Two supplies take turns to feed one load terminal in each pole of a 100 A switch. Design the conductor that links the fixed contacts of both supplies to that terminal; 200,000 a year.

Sizes in mm from pole centre, rail face and rail centre line:

- Contacts: two welded tips, 5 across and up to 1.5 tall, on a front face 10 forward, at height 9.2 and 8.9 left and right. Each is pressed rearward with up to 15 N.
- Terminal: 8.9 left only. An M6 screw at height 33 bears with 2.9 kN on a front face 22 forward. A steel cage, 10.4 wide inside and at heights 28.6 to 37.4, clamps the cable on the rear face, 19 forward. It slips on from above.
- A partition at the centre parts the supplies. The conductor enters from the left through its opening: heights 6.1 to 18.1, from 10.2 to 6.7 forward, with extra room for the tip.
- 100 A continuous; 1.5 kA for one second.
- Top limit: height 37.4, where a shutter slides across the end of the tongue with the cage.

Only one supply is on at a time, so both contacts can share one tongue and one terminal. I make the whole conductor in one piece, because a joint between two would add heat and an assembly step. It is stamped and bent from 3 mm ETP copper.

The lower part is a flat jumper, 27.8 mm wide and 11.4 mm high, with a tip near each end. It stays flat so that it can slide sideways through the partition, with nearly 0.3 mm of room above and below. Its section of 34 mm² carries 2.9 A/mm², and the 17.8 mm between the tips loses about 0.09 W at 100 A.

On the left a strip 10 mm wide goes on upward. Two bends of 3 mm inside radius bring it 12 mm forward into the cage. The right side is cut away above the jumper, at height 17.8 mm, 1.6 mm before the first bend begins. The tongue's top corners are rounded to 1.5 mm for the cage. Silver plating follows the welding of the tips.

CAD program (FreeCAD, mm):

```python
"""Load conductor. One tongue, on the left; its jumper carries the load contacts of both paths."""

import FreeCAD as App
import Part
from FreeCAD import Vector

MODULE = 17.8
PITCH, SEAM = 2 * MODULE, MODULE / 2
BAND_H = 42
SHOULDER = -44
COPPER_T, COPPER_W, COPPER_R = 3, 10, 3
CONTACT_Y, TONGUE_Y = -10, -22
CONTACT_END, JUMPER_END, STEP_Z, TONGUE_END = 6.4, 17.8, 22.4, 37.2
TOL = 1e-3


def cranked(width):
    outline = [(CONTACT_Y, CONTACT_END), (CONTACT_Y + COPPER_T, CONTACT_END),
               (CONTACT_Y + COPPER_T, STEP_Z + COPPER_T), (TONGUE_Y + COPPER_T, STEP_Z + COPPER_T),
               (TONGUE_Y + COPPER_T, TONGUE_END), (TONGUE_Y, TONGUE_END),
               (TONGUE_Y, STEP_Z), (CONTACT_Y, STEP_Z)]
    points = [Vector(-width / 2, y, z) for y, z in outline]
    bar = Part.Face(Part.makePolygon(points + points[:1])).extrude(Vector(width, 0, 0))

    inside = [Vector(0, CONTACT_Y, STEP_Z), Vector(0, TONGUE_Y + COPPER_T, STEP_Z + COPPER_T)]
    outside = [Vector(0, CONTACT_Y + COPPER_T, STEP_Z + COPPER_T), Vector(0, TONGUE_Y, STEP_Z)]
    for radius, corners in ((COPPER_R, inside), (COPPER_R + COPPER_T, outside)):
        bends = [e for e in bar.Edges
                 if any(e.CenterOfMass.distanceToPoint(p) < TOL for p in corners)]
        bar = bar.makeFillet(radius, bends)
    return bar


conductor = cranked(MODULE + COPPER_W)

notch_x = COPPER_W / 2 - SEAM
notch = Part.makeBox(PITCH - notch_x, -SHOULDER, BAND_H - JUMPER_END,
                     Vector(notch_x, SHOULDER, JUMPER_END))
notch = notch.makeFillet(COPPER_T / 2, [e for e in notch.Edges
                                        if abs(e.CenterOfMass.y - SHOULDER / 2) < TOL])
conductor = conductor.cut(notch)

# the two corners at the end of the tongue
tongue_corners = [e for e in conductor.Edges
                  if abs(e.CenterOfMass.z - TONGUE_END) < TOL
                  and abs(e.CenterOfMass.y - (TONGUE_Y + COPPER_T / 2)) < TOL]
conductor = conductor.makeFillet(COPPER_T / 2, tongue_corners)

result = conductor
Part.show(result)
```
